Two of these side plates form the inner frame of a 1000 kg scissor lift: each hinges on the chassis in front, crosses the outer frame at mid-length and holds a roller axle's 25 mm spigot behind, 1120 mm from the front hinge. The front hinge runs in 34 mm bushes, a boss on the outer face has its 28 mm seat reamed through the middle, and cross pieces are welded to the inner face: a 45 mm tube in front, a 48 mm tube at the middle, and an 80 mm square beam centred 400 mm ahead of the middle. Lowered, the rear hole is 118 mm above the front one, a lid lies 35 mm below the front hole and the deck 31 mm above the rear one, the underside rests on a bar 380 to 440 mm behind the middle, and the arm carries 2.65 kN at the roller and 5.1 kN at the middle; 800 a year.

The worst section is just behind the square beam: 2.65 kN x 918 mm + 5.1 kN x 359 mm = 4.3 kN·m. Plate of 100 x 15 mm has a modulus of 25,000 mm³, so the stress is 170 MPa. S355 gives a factor of about two.

A 100 mm deep arm with its holes on the centre line would rise 37 mm above the rear hole when lowered, and the deck leaves 31 mm. So the end holes sit 25 mm off the centre line, the front one low and the rear one high. The plate then lies 2.6 degrees flatter than the line of hinges and clears both deck and lid.

The ends taper to a 25 mm radius. The lower edge stays straight to 440 mm behind the middle, so that the whole face of the bar bears on it.

The outline is laser-cut with the holes under size. The seats are reamed in line after the frame is welded, because welding pulls them out of line. The front seat is chamfered 0.5 mm for pressing in the bush.

The part in CadQuery (millimetres):

```python
"""Inner arm."""

from math import acos, asin, atan2, cos, hypot, sin
import cadquery as cq

PIN_D = 25
BUSH_D = 28
FOOT_BUSH_D = 34
PIN_EDGE = 0.5
ARM_L, ARM_W, ARM_T, ARM_END_R, ARM_KINK = 1120, 100, 15, 25, 440
END_ACROSS = ARM_W / 2 - ARM_END_R
SKEW = asin(2 * END_ACROSS / ARM_L)
END_ALONG = ARM_L / 2 * cos(SKEW)

# where the sloping edge from the kink meets the rounded end
du, dv = END_ALONG - ARM_KINK, END_ACROSS + ARM_W / 2
out = atan2(dv, du) - acos(-ARM_END_R / hypot(du, dv))
u, v = END_ALONG + ARM_END_R * cos(out), END_ACROSS + ARM_END_R * sin(out)

plate = (
    cq.Workplane("XZ")
    .moveTo(-END_ALONG, -ARM_W / 2)
    .lineTo(ARM_KINK, -ARM_W / 2)
    .lineTo(u, v)
    .threePointArc((END_ALONG + ARM_END_R, END_ACROSS), (END_ALONG, ARM_W / 2))
    .lineTo(-ARM_KINK, ARM_W / 2)
    .lineTo(-u, -v)
    .threePointArc((-END_ALONG - ARM_END_R, -END_ACROSS), (-END_ALONG, -ARM_W / 2))
    .close()
    .moveTo(END_ALONG, END_ACROSS)
    .circle(PIN_D / 2)
    .moveTo(0, 0)
    .circle(BUSH_D / 2)
    .moveTo(-END_ALONG, -END_ACROSS)
    .circle(FOOT_BUSH_D / 2)
    .extrude(ARM_T / 2, both=True)
)

# the foot bore, third smallest radius, is chamfered on both faces
result = plate.edges(cq.selectors.RadiusNthSelector(2)).chamfer(PIN_EDGE)
```
